This part joins a round seat to its stand's post and is the fixed half of a clamp. Heights are from the seat's underside, distances from the post's axis. The post is 22.2 mm, with a 0.5 mm, 45 degree chamfer. A jaw, 21.5 to 51.5 mm high, presses it with 2.9 kN on each of two M6 bolts, 40.5 mm high and 42 mm apart, parallel to a diagonal of the screw square. The bolts' 10 mm hexagon heads bear 8 mm beyond the axis and must not turn; 10 mm springs seat 3.5 mm beyond it. Four M5 × 20 pan-head screws on a 156 mm square enter threads 6.5 mm inside the seat. Sister seats use M6 bolts on a 90 mm square, turned from the seat's side into 10 mm nuts. A hem leaves a 302 mm circle free. The player's 1,335 N may act 70 mm off centre. Yearly: 20,000, light and cheap.

Socket, ears and arms in one piece at this volume mean die casting, in aluminium A380 for lightness. Four arms reach the outer screws. Each has a 3.5 mm border, a 6.5 mm field and a rib rising to 17 mm at the hub. Screw seats 4 mm high give the M5s 9.5 mm of thread. Bosses halfway along have hexagon pockets that hold the sister seats' nuts.

The socket is 22.4 mm in bore and 43 mm deep. Two lands, 45 degrees either side of the clamping direction, make a V for the post, and a 90 degree cone at the foot takes the weight on the chamfer. Below the jaw a full ring closes the socket. Ring, lands and cone are milled.

The ears are 10 mm thick, with hexagon pockets for the bolt heads. With the player 70 mm off centre I estimate the hub's corners at or past the yield point, so test it there.

The model, in CadQuery:

```python
"""Bracket."""

from math import cos, hypot, radians, sin, sqrt, tan
import cadquery as cq

DRAFT = 1
ROOT_R = 0.6
SCREW_R, SPARE_R = 110, 63.5
ARM_TIP_R, ARM_ANGLE, ARM_T = 11, 3.6, 3.5
FIELD_TIP_R, FIELD_ANGLE, FIELD_T, FOOT_D, FOOT_BLEND = 6.5, 2.8, 6.5, 60, 8
RIB_W, RIB_END, RIB_LOW, RIB_HIGH, RIB_SWEEP, SPINE_X, SPINE_W = 7.2, 94, 10, 17, 12, 22.5, 3.4  # the ribs carry a player who sits off centre
TIP_BOSS_D, TIP_BOSS_H, SPARE_BOSS_D, SPARE_BOSS_H = 15, 7.5, 17.5, 15
POCKET_AF, POCKET_TURN, POCKET_DRAFT = 10.2, 15, 2
SCREW_SEAT, SPARE_SEAT, SCREW_HOLE, BOLT_HOLE = 4, 7.5, 5.8, 6.6
HUB_R, HUB_H, HUB_FOOT, HUB_DRAFT = 20.5, 51.5, 2, 0.7
RING_D, RING_H, FUNNEL_D, FUNNEL_ANGLE, RING_BLEND = 34.5, 18, 27, 60, 4.5  # full ring under the jaw and its lead-in
EAR_X, EAR_T, EAR_SPAN, EAR_BLEND = 3, 10, 56.5, 6
BORE_D = 22.4
MOUTH_R, LAND_ANGLE, LAND_W = 12.2, 45, 3  # two lands in the socket make a V for the post
POST_X, POST_Z, CONE_D = 0.12, 8.5, 22  # the post's end stands in a 90 degree cone, in line with the V
FLOOR_T, BORE_STOCK, LEAD_IN = 3, 0.25, 0.9
CORE_D, CORE_DEPTH, CORES = 6, 23, [(15.5, 5.5), (7.4, 14.6), (6.8, 22.8)]  # cored holes in each side of the hub
HOLLOW_X, HOLLOW_Y, HOLLOW_Z, HOLLOW_W, HOLLOW_H = 9.2, 21.5, 29, 7, 7  # hollows in the ears, clear of the loaded edge of the socket
BOLT_Y, BOLT_Z, HEAD_X, SPOT_D, SPOT_X = 21, 40.5, 8, 14.5, 12.5
JAW_DRAFT = 4
SPRING_SEAT_D = 11
SEAT_X = EAR_X + 0.5
BOLTS = [(-BOLT_Y, BOLT_Z), (BOLT_Y, BOLT_Z)]


def touches(body, edge):
    """Whether the middle of an edge lies on a body."""
    middle = cq.Vertex.makeVertex(*edge.positionAt(0.5).toTuple())
    return body.val().distance(middle) < 0.01


def copies(body, points):
    """A copy of a body at each point of a workplane."""
    return points.eachpoint(lambda loc: body.val().moved(loc), True)


def arm_outline(tip_r, angle):
    """Four arms that taper by angle a side to a round tip about each screw."""
    x, y = SCREW_R + tip_r * sin(radians(angle)), tip_r * cos(radians(angle))
    root = y + x * tan(radians(angle))
    arm = (
        cq.Workplane()
        .moveTo(0, root)
        .lineTo(0, -root)
        .lineTo(x, -y)
        .threePointArc((SCREW_R + tip_r, 0), (x, y))
        .close()
        .val()
    )
    cross = cq.Sketch()
    for turn in (0, 90, 180, 270):
        cross = cross.face(arm, angle=turn)
    return cross


def drafted(outline, height, draft, edge):
    """An outline raised with draft, its top edge rounded."""
    return (
        cq.Workplane()
        .placeSketch(outline)
        .extrude(height, taper=draft)
        .faces(">Z")
        .edges()
        .fillet(edge)
    )


def plate(tip_r, angle, foot_d, blend, height):
    """The four arms, blended into a round foot."""
    plan = (
        arm_outline(tip_r, angle)
        .circle(foot_d / 2)
        .clean()
        .vertices(cq.selectors.BoxSelector((-foot_d, -foot_d, -1), (foot_d, foot_d, 1)))
        .fillet(blend)
    )
    return drafted(plan, height, 5, 0.8)


def boss(d, height):
    return drafted(cq.Sketch().circle(d / 2), height, 2 * DRAFT, 0.6)


def funnel(d, depth, angle):
    """A cone of that included angle, which narrows downward from diameter d at z = 0."""
    cone = cq.Solid.makeCone(d / 2 - depth * tan(radians(angle / 2)), d / 2, depth)
    return cq.Workplane(obj=cone).translate((0, 0, -depth))


def hexagon_core(hole, seat, depth, turn):
    """A round hole up to a seat and a hexagon pocket above it, a flat at angle turn; both widen upward."""
    slope = tan(radians(POCKET_DRAFT))
    return (
        cq.Workplane(origin=(0, 0, seat))
        .polygon(6, POCKET_AF, circumscribed=True)
        .workplane(offset=depth)
        .polygon(6, POCKET_AF + 2 * depth * slope, circumscribed=True)
        .loft(ruled=True)
        .rotate((0, 0, 0), (0, 0, 1), turn + 30)
        .union(cq.Workplane(obj=cq.Solid.makeCone(hole / 2, hole / 2 + seat * slope, seat)))
    )


def make_hub():
    """The fixed half of the clamp with its two ears, blended into the full ring at its foot."""
    grow = HUB_H * tan(radians(HUB_DRAFT))
    r = HUB_R + grow
    front, back, side = EAR_X - grow, EAR_X + EAR_T + grow, EAR_SPAN / 2 + grow
    meet = sqrt(r**2 - back**2)
    outline = (
        cq.Workplane()
        .moveTo(front, -side)
        .lineTo(back, -side)
        .lineTo(back, -meet)
        .threePointArc((r, 0), (back, meet))
        .lineTo(back, side)
        .lineTo(front, side)
        .close()
        .val()
    )
    plan = (
        cq.Sketch()
        .face(outline)
        .vertices(">X and (>Y or <Y)")
        .fillet(3)
        .reset()
        .vertices("<X")
        .fillet(2.4)
        .reset()
        .vertices(cq.selectors.BoxSelector((EAR_T, 1 - HUB_R, -1), (HUB_R, HUB_R - 1, 1)))
        .fillet(EAR_BLEND)
        .reset()
    )
    ring = boss(RING_D, RING_H).cut(funnel(FUNNEL_D, RING_H / 2, FUNNEL_ANGLE).translate((0, 0, RING_H)))
    ears = drafted(plan, HUB_H, HUB_DRAFT, 1.5)
    return (
        ring.union(ears)
        .edges()
        .filter(lambda e: e.Center().z > 0.6 * RING_H or abs(e.Center().y) > FUNNEL_D / 2)
        .filter(lambda e: touches(ring, e) and touches(ears, e))
        .fillet(RING_BLEND)
    )


def make_rib(spine):
    """An arm's rib; with spine it narrows and sweeps on up the back of the hub."""
    start, top, slope = RING_D / 2 - 2.5, HUB_H - 0.4, tan(radians(DRAFT))
    root = [(SPINE_X, top), (start, top)] if spine else [(start, RIB_HIGH)]
    points = [(start, 0), (RIB_END + 1, 0), (RIB_END, RIB_LOW), (SPINE_X + 1, RIB_HIGH), *root]
    side = (
        cq.Sketch()
        .face(cq.Wire.makePolygon(points, close=True))
        .vertices(cq.selectors.NearestToPointSelector((SPINE_X, RIB_HIGH, 0)))
        .fillet(RIB_SWEEP)
    )
    knee, neck = RIB_HIGH + 2.5, RIB_HIGH + 0.75 * RIB_SWEEP
    flank = [
        (RIB_W / 2, 0),
        (RIB_W / 2 - knee * slope, knee),
        (SPINE_W / 2 + (HUB_H - neck) * slope, neck),
        (SPINE_W / 2, HUB_H),
    ]
    section = (
        cq.Sketch()
        .face(cq.Wire.makePolygon(flank + [(-y, z) for y, z in reversed(flank)], close=True))
        .vertices(cq.selectors.BoxSelector((-RIB_W, 1, -1), (RIB_W, HUB_H - 1, 1)))
        .fillet(15)
    )
    return (
        cq.Workplane("XZ", origin=(0, RIB_W, 0))
        .placeSketch(side)
        .extrude(2 * RIB_W)
        .intersect(cq.Workplane("YZ").placeSketch(section).extrude(SCREW_R))
        .edges()
        .filter(lambda e: e.Center().z > 1 and e.Center().x > start + 1 and abs(e.Center().y) > 1)
        .fillet(0.8)
    )


def make_spare_boss():
    """The boss halfway along an arm, blended into the rib that it interrupts."""
    rib = make_rib(spine=False)
    spare = boss(SPARE_BOSS_D, SPARE_BOSS_H).translate((SPARE_R, 0, 0))
    return (
        rib.union(spare)
        .edges()
        .filter(lambda e: e.Center().z > 1 and touches(rib, e) and touches(spare, e))
        .fillet(1.5)
    )


def make_head_cores():
    """Spot face, hexagon pocket and hole for each bolt, formed from behind the ears."""
    spot = cq.Solid.makeCone(SPOT_D / 2, SPOT_D / 2 + HUB_R * tan(radians(POCKET_DRAFT)), HUB_R)
    core = hexagon_core(BOLT_HOLE, HEAD_X - SEAT_X, SPOT_X - HEAD_X, 30).union(
        cq.Workplane(obj=spot).translate((0, 0, SPOT_X - SEAT_X))
    )
    return copies(core, cq.Workplane("YZ", origin=(SEAT_X, 0, 0)).pushPoints(BOLTS))


def make_seat_cores():
    """Formed from the jaw's side: a spot for each spring, and a hollow in the ear under it."""
    slope = tan(radians(JAW_DRAFT))
    grow = HOLLOW_X * slope
    outline = cq.Sketch().rect(HOLLOW_W + 2 * grow, HOLLOW_H + 2 * grow).vertices().fillet(3 + grow)
    hollow = drafted(outline, HOLLOW_X, JAW_DRAFT, 1.5)
    seat = cq.Workplane(obj=cq.Solid.makeCone(SPRING_SEAT_D / 2 + SEAT_X * slope, SPRING_SEAT_D / 2, SEAT_X))
    hollows = copies(hollow, cq.Workplane("YZ").pushPoints([(-HOLLOW_Y, HOLLOW_Z), (HOLLOW_Y, HOLLOW_Z)]))
    return hollows.add(copies(seat, cq.Workplane("YZ").pushPoints(BOLTS)))


def make_socket_core():
    """The socket as cast: stock to be milled off the ring and the two lands, and flutes beside the lands."""
    cast_r = BORE_D / 2 - BORE_STOCK
    plan = (
        cq.Sketch()
        .circle(MOUTH_R)
        .push([(-MOUTH_R, 0)])
        .rect(2 * MOUTH_R, 3 * MOUTH_R, mode="s")
        .reset()
    )
    for angle in (-LAND_ANGLE, LAND_ANGLE):
        land = (MOUTH_R * cos(radians(angle)), MOUTH_R * sin(radians(angle)))
        plan = plan.push([land]).rect(MOUTH_R / 2, LAND_W, angle=angle, mode="s").reset()
    face = list(plan.circle(cast_r).clean())[0]
    corners = [v for v in face.Vertices() if hypot(v.X, v.Y) > MOUTH_R - 0.01 and abs(v.Y) > 1]
    mouth = face.fillet2D(0.9, corners).outerWire()
    end = mouth.offset2D(-(HUB_H - POST_Z) * tan(radians(DRAFT)), "intersection")[0]
    socket = cq.Solid.makeLoft([mouth.translate(cq.Vector(0, 0, HUB_H)), end.translate(cq.Vector(0, 0, POST_Z))])
    floor = (
        funnel(CONE_D - 2, POST_Z - FLOOR_T, 2 * JAW_DRAFT)
        .translate((0, 0, POST_Z))
        .edges("<Z")
        .fillet(1)
    )
    return cq.Workplane(obj=socket).union(floor)


def make_hub_cores():
    """Round holes that hollow the thick hub from the seat's side; the metal between them ties the arms to the socket."""
    core = drafted(cq.Sketch().circle(CORE_D / 2), CORE_DEPTH, POCKET_DRAFT, 1.5)
    return copies(core, cq.Workplane().pushPoints(CORES + [(x, -y) for x, y in CORES]))


def make_ribs():
    ribs, rib = make_rib(spine=True), make_rib(spine=False)
    for turn in (90, 180, 270):
        ribs = ribs.union(rib.rotate((0, 0, 0), (0, 0, 1), turn))
    return ribs


def make_bracket_casting():
    casting = plate(ARM_TIP_R, ARM_ANGLE, FOOT_D - 2, FOOT_BLEND, ARM_T)
    for feature, z in ((plate(FIELD_TIP_R, FIELD_ANGLE, FOOT_D, 3, FIELD_T), ARM_T), (make_ribs(), FIELD_T)):
        casting = (
            casting.union(feature)
            .faces("|Z")
            .filter(lambda f: abs(f.Center().z - z) < 0.01)
            .edges()
            .filter(lambda e: touches(feature, e))
            .fillet(ROOT_R)
        )
    # the ring and the fixed half of the clamp, each on a chamfered foot
    ring_foot = cq.Solid.makeCone(RING_D / 2 + 0.4, RING_D / 2 - 1.6, HUB_FOOT)
    hub_foot = cq.Solid.makeCone(HUB_R + 1 + HUB_FOOT, HUB_R, HUB_FOOT + 1, angleDegrees=140)
    casting = (
        casting.union(cq.Workplane(obj=ring_foot).translate((0, 0, FIELD_T)))
        .union(cq.Workplane(obj=hub_foot).rotate((0, 0, 0), (0, 0, 1), -70).translate((0, 0, FIELD_T)))
        .union(make_hub())
        .union(copies(make_spare_boss(), cq.Workplane().polarArray(0, 0, 360, 4)))
        .union(copies(boss(TIP_BOSS_D, TIP_BOSS_H), cq.Workplane().polarArray(SCREW_R, 0, 360, 4)))
    )
    # hexagon pockets: screws at the tips, a spare pattern halfway
    for radius, seat, hole in ((SCREW_R, SCREW_SEAT, SCREW_HOLE), (SPARE_R, SPARE_SEAT, BOLT_HOLE)):
        pocket = hexagon_core(hole, seat, SPARE_BOSS_H, POCKET_TURN)
        casting = casting.cut(copies(pocket, cq.Workplane().polarArray(radius, 0, 360, 4, rotate=False)))
    for cores in (make_socket_core(), make_seat_cores(), make_head_cores(), make_hub_cores()):
        casting = casting.cut(cores)
    return casting


result = (
    make_bracket_casting()
    .copyWorkplane(cq.Workplane(origin=(0, 0, HUB_H)))
    .cskHole(BORE_D, BORE_D + 2 * LEAD_IN, 90, HUB_H - POST_Z)
    .cut(funnel(CONE_D, 2, 90).translate((POST_X, 0, POST_Z)))
)
```
